This part hangs under the deck of an AGV wheel unit and holds the cross shaft on which two suspension struts push.

- Datum: middle of the contact face under the deck; x forward, y along the shaft, z up.
- Shaft: 18 mm, along y at x = 0, z = -20. It has a flat at mid-length, facing down, and must neither turn nor slide.
- Struts: centred at y = ±90, each pushing up with at most 1,770 N, leaning forward 7° when extended and 9° at that load.
- Shaft circlips begin at y = ±68.7.
- Deck: six M8 screws from above at x = ±13, y = -52, 0 and 52, reaching 12 mm below it. Two 6 mm dowels at x = 13, y = ±26 stand 8 mm proud. The deck ends at x = -22.
- Indoor, dusty, sometimes damp.
- 300 a year.

The struts push upward, so the block is pressed against the deck and its screws carry little. Aluminium 6061 is enough, milled from bar and black anodised against damp.

Length matters most. At 124 mm the block supports the shaft to within 28 mm of each strut's centre. The shaft bends there with 1,770 × 28 = 50 N m, or 87 MPa in 18 mm. A 60 mm block would more than double that. The ends still clear the circlips by 6.7 mm.

The section is 38 × 35 mm. The width stays inside the deck's edge and leaves 2 mm outside the M8 threads. These stop at 14 mm, because only 1.2 mm remains between their drill holes and the shaft's bore. Below the bore, 6 mm remain for an M6 set screw, which bears on the shaft's flat. The dowel holes are 9 mm deep, so the dowels never bottom. The lower edges have a 1.5 mm chamfer.

The part in build123d (millimetres):

```python
"""Strut block."""

import functools
import math
from build123d import *

EDGE = 0.5  # lead-in chamfer
PITCH = {3: 0.5, 4: 0.7, 5: 0.8, 6: 1, 8: 1.25}  # ISO metric coarse
TAP_DRILL = {3: 2.5, 4: 3.3, 5: 4.2, 6: 5, 8: 6.8}
DOWEL_D = 6
DOWEL_IN = 8
BLOCK_X, BLOCK_L, BLOCK_W, BLOCK_H, BLOCK_BORE_Z, BLOCK_EDGE = -112, 38, 124, 35, -20, 1.5
BLOCK_SCREWS = [(BLOCK_X + x, y) for x in (-13, 13) for y in (-52, 0, 52)]
BLOCK_DOWELS = [(BLOCK_X + 13, y) for y in (-26, 26)]
BLOCK_THREAD = 14
STRUT_SHAFT_D = 18
DOWN = (Align.CENTER, Align.CENTER, Align.MAX)


def half_section(*corners):
    """Half a turned section. A corner is (diameter, z), or (diameter, z, chamfer); a negative chamfer is a radius."""
    with BuildSketch(Plane.XZ) as section:
        Polygon(*[(c[0] / 2, c[1]) for c in corners], align=None)
        for d, z, size in (c for c in corners if len(c) == 3):
            corner = section.vertices().sort_by_distance((d / 2, z, 0))[0]
            chamfer(corner, size) if size > 0 else fillet(corner, -size)
    return section.sketch


def drill_section(d, depth):
    return half_section((0, 0), (d, 0), (d, -depth), (0, -depth - d / 2 / math.tan(math.radians(59))))


def pilot_depth(size, depth):
    return depth + 2 * PITCH[size]


@functools.cache
def blind_hole(d, depth):
    """A drilled hole with its point, down from z = 0."""
    with BuildPart() as hole:
        revolve(drill_section(d, depth), Axis.Z)
    return hole.part


@functools.cache
def tapped_hole(size, depth):
    """A blind thread, down from z = 0, and its tap drill."""
    with BuildPart() as hole:
        Cylinder(size / 2, depth, align=DOWN)
        add(blind_hole(TAP_DRILL[size], pilot_depth(size, depth)))
    return hole.part


with BuildPart() as block:
    Box(BLOCK_L, BLOCK_W, BLOCK_H, align=DOWN)
    chamfer(block.edges().group_by(Axis.Z)[0], BLOCK_EDGE)
    with Locations(Plane.XZ.shift_origin((0, 0, BLOCK_BORE_Z))):
        Hole(STRUT_SHAFT_D / 2)
    chamfer(block.edges().filter_by(GeomType.CIRCLE), EDGE)
    with Locations(*[(x - BLOCK_X, y) for x, y in BLOCK_SCREWS]):
        add(tapped_hole(8, BLOCK_THREAD), mode=Mode.SUBTRACT)
    with Locations(*[(x - BLOCK_X, y) for x, y in BLOCK_DOWELS]):
        add(blind_hole(DOWEL_D, DOWEL_IN + 1), mode=Mode.SUBTRACT)
    with Locations((0, 0, BLOCK_BORE_Z)):  # set screw
        Cylinder(3, BLOCK_H, align=DOWN, mode=Mode.SUBTRACT)

result = block.part
```
